Two of these uprights form the vertical mast of a carton-stacking gantry. The mast slides up and down through its carriage.

1. A foot plate and a cap plate close the mast, 1,936 mm apart.
2. The uprights stand with their centres 76.2 mm apart. Each carries a rail strip, 25.4 mm wide and 12.7 mm thick, along its rear face.
3. The guide blocks on those rails are 48 mm wide, and nothing may stand out beside the strip on the outer side.
4. Each upright with its strip takes a bending moment of 360 N m, front to rear, where the mast leaves the carriage. Sway at the foot should stay within a few millimetres.
5. A web joins the two uprights between their inner faces.
6. Yearly need: 48.

Stiffness within a narrow width decides this part. The rail strip is 25.4 mm wide, so the bar is too, and depth is the only free dimension.

I use solid S235 flat bar, 25.4 x 38.1 mm. With the 12.7 mm strip welded on, the section is 50.8 mm deep, and 360 N m over 10.9 cm³ gives 33 MPa. A tube of the same outline with a 2.5 mm wall would be lighter, but it has less than half the bar's own second moment of area, 5.5 against 11.7 cm⁴, and the foot would sway more.

The bar is sawn square to 1,936 mm and has no holes. The rail screws end in the strip, and foot, cap and web are welded on, so the saw does all the work.

The model, in CadQuery:

```python
"""Mast bar, drawn lying down: x runs up from the foot plate, y across the mast, and z to the rear, where the rail strip goes."""

import cadquery as cq

MAST_BAR = (25.4, 38.1)
MAST_L = 1936

w, h = MAST_BAR
result = cq.Workplane("YZ").rect(w, h).extrude(MAST_L)
```
